A water cannon's barrels swing on a horizontal axis, and a hard stop must end the swing if a limit switch fails. The fixed head has two lugs between radii 60 and 70 mm that stand 15 mm out from its face, with 119° of open space between them. Next to the face turns a stainless collar of 116 mm diameter, whose full rim starts 6 mm from the face. The part goes on that rim and must let the barrels travel 94°. At worst the drive's 940 N m and 500 N m of recoil push it against a lug together. It works in water and foam; one cannon has one, and 20 are built a year.

The open space less the travel leaves 25° for the stop, so it is a 25° piece of a flat ring. Its inner radius of 58 mm lies on the collar's rim, and its outer radius of 70 mm matches the lugs.

It is 10 mm thick and starts level with the rim, 6 mm from the head. It therefore overlaps the lugs by 9 mm and touches them over 10 × 9 mm. The 1,440 N m make 22 kN at a mean radius of 65 mm, or 246 MPa. That is above the yield of 304, so the faces may bed in slightly. I accept this for a stop that acts only after a switch has failed.

Welded across its whole foot of 25 × 10 mm, it sees about 98 MPa in shear. The force acts 7 mm above the foot and adds about 145 MPa in bending, which makes some 220 MPa together. That is just above the yield of 304, about 210 MPa, so the ends of the foot may yield slightly too, but it is far below the tensile strength of 520 MPa. With square edges the part would miss this weld, which does not reach through 10 mm of plate. Both curved edges of the foot therefore have a bevel of 4.5 mm at 45°, ground after cutting and filled from both sides. The 1 mm left between them rests on the rim, and the weld melts through it. On the two end faces the filled bevels reach a radius of 62.5 mm, and the lugs strike from 60 mm outward, so the weld must be ground flush there. It is laser-cut from plate, in the collar's own steel so that the weld does not rust.

CAD program (build123d, mm):

```python
"""Tilt dog. Z is the barrels' axis, and z = 0 is the side next to the head, 6 mm from the head's face."""

from build123d import *

HEAD_D = 140
COLLAR_D = 116
TILT_DOG = (25, 10)
BEVEL = 4.5  # at 45 degrees, on both curved edges of the foot; the weld fills it, and is ground flush on the end faces


def stepped(start, outside, inside=(), edge=0.5):
    """Half section of a round piece along Z. Steps are (diameter, up to z), or (diameter, up to z, diameter there) for a cone. Square edges are chamfered."""
    def flank(steps):
        ends = [start, *(step[1] for step in steps)]
        return [p for z, (d, to, *last) in zip(ends, steps) for p in (Vector(d / 2, z), Vector((last[0] if last else d) / 2, to))]

    rim = flank(outside) + flank(inside or [(0, outside[-1][1])])[::-1]
    rim = [p for p, q in zip(rim, rim[1:] + rim[:1]) if (p - q).length > 1e-6]
    corners = []
    for a, p, b in zip(rim[-1:] + rim, rim, rim[1:] + rim[:1]):
        into, out = p - a, b - p
        sharp = edge and p.X > 0 and into.normalized().cross(out.normalized()).Z > 0.99 and min(into.length, out.length) > 2.4 * edge
        corners += [p - into.normalized() * edge, p + out.normalized() * edge] if sharp else [p]
    with BuildSketch(Plane.XZ) as section:
        Polygon(*[(p.X, p.Y) for p in corners], align=None)
    return section.sketch


angle, thickness = TILT_DOG
foot = [(COLLAR_D + 2 * BEVEL, BEVEL, COLLAR_D), (COLLAR_D, thickness - BEVEL), (COLLAR_D, thickness, COLLAR_D + 2 * BEVEL)]
with BuildPart() as dog:
    revolve(Rot(0, 0, -angle / 2) * stepped(0, [(HEAD_D, thickness)], foot, 0), Axis.Z, angle)

result = dog.part
```
